With the cabinet door open, no finger may reach the high-voltage poles of a withdrawable breaker over the top of its drive box, and this part closes that gap, across 319 mm to either side of the truck's middle and up to z 629 (y back from the front beam, z up from the wheel flanges). It stands on the box's roof at z 482, behind a cable elbow that reaches y 60, and against the rear faces, at y 73, of two side shields with holes for M5 screws at x ±306, z 504 and 615; above the roof the poles begin at y 264, and they end at z 602. It also carries a small steel fin that works a lock in the cabinet as the truck rolls in; indoor use, 1,500 a year.

A finger must be kept out over a width of 638 mm, and the only fixings are near the two ends, 612 mm apart. A flat sheet would give way in the middle when someone leans on it. I fold 2 mm DC01 twice: the top turns back to y 104 and the foot turns forward to y 62. These two flanges stiffen the long edges.

The foot lies on the roof, so no slit opens there, and it stays 2 mm behind the cable elbow. At both ends it is cut away beyond x ±292. The upper edge at z 629 is 27 mm above the poles, and the top flange still leaves at least 264 - 104 = 160 mm of air to them.

The four holes are 6.4 mm for M5 screws, which lets the shield settle on the roof before it is tightened.

DC01 folds cleanly, and the fin can be spot welded to it before both are powder coated. The closed gap has still to be checked with the test finger.

The model, in OpenSCAD:

```openscad
// Upper shield.

$fn = 96;
eps = 0.01;

FRAME_TOP = 482;
SIDE_X = 292;
SHIELD_T = 2;
SHIELD_HALF = 319;
SHIELD_Y = 73;
SHIELD_TOP = 629;
SHIELD_REAR = 104;
SHIELD_SCREWS = [for (s = [-1, 1], z = [504, 615]) [s * 306, z]];

// The inside radius of a bend is one thickness.
BEND_IN = SHIELD_T;
BEND_OUT = BEND_IN + SHIELD_T;

function polar(radius, angle, centre = [0, 0]) =
    centre + radius * [cos(angle), sin(angle)];

function arc(radius, from, to, centre) =
    let (steps = $fn / 4)
    [for (k = [0 : steps]) polar(radius, from + (to - from) * k / steps, centre)];

// The section of the bent sheet, y across and z up.
module folded() {
    low = [SHIELD_Y - BEND_IN, FRAME_TOP + BEND_OUT];
    high = [SHIELD_Y + BEND_OUT, SHIELD_TOP - BEND_OUT];
    polygon(concat(
        [[SHIELD_Y - 11, FRAME_TOP]],
        arc(BEND_OUT, -90, 0, low),
        arc(BEND_IN, 180, 90, high),
        [[SHIELD_REAR, SHIELD_TOP - SHIELD_T], [SHIELD_REAR, SHIELD_TOP]],
        arc(BEND_OUT, 90, 180, high),
        arc(BEND_IN, 0, -90, low),
        [[SHIELD_Y - 11, FRAME_TOP + SHIELD_T]]
    ));
}

module shield() {
    difference() {
        rotate([90, 0, 90])
            linear_extrude(2 * SHIELD_HALF, center = true)
                folded();

        // Notches at the ends of the foot
        for (x = [-SHIELD_HALF, SHIELD_HALF])
            translate([x, SHIELD_Y, FRAME_TOP])
                cube([2 * (SHIELD_HALF - SIDE_X), 30, 12], center = true);

        // Screw holes
        for (p = SHIELD_SCREWS)
            translate([p[0], SHIELD_Y - eps, p[1]])
                rotate([-90, 0, 0])
                    cylinder(d = 6.4, h = SHIELD_T + 2 * eps);
    }
}

shield();
```
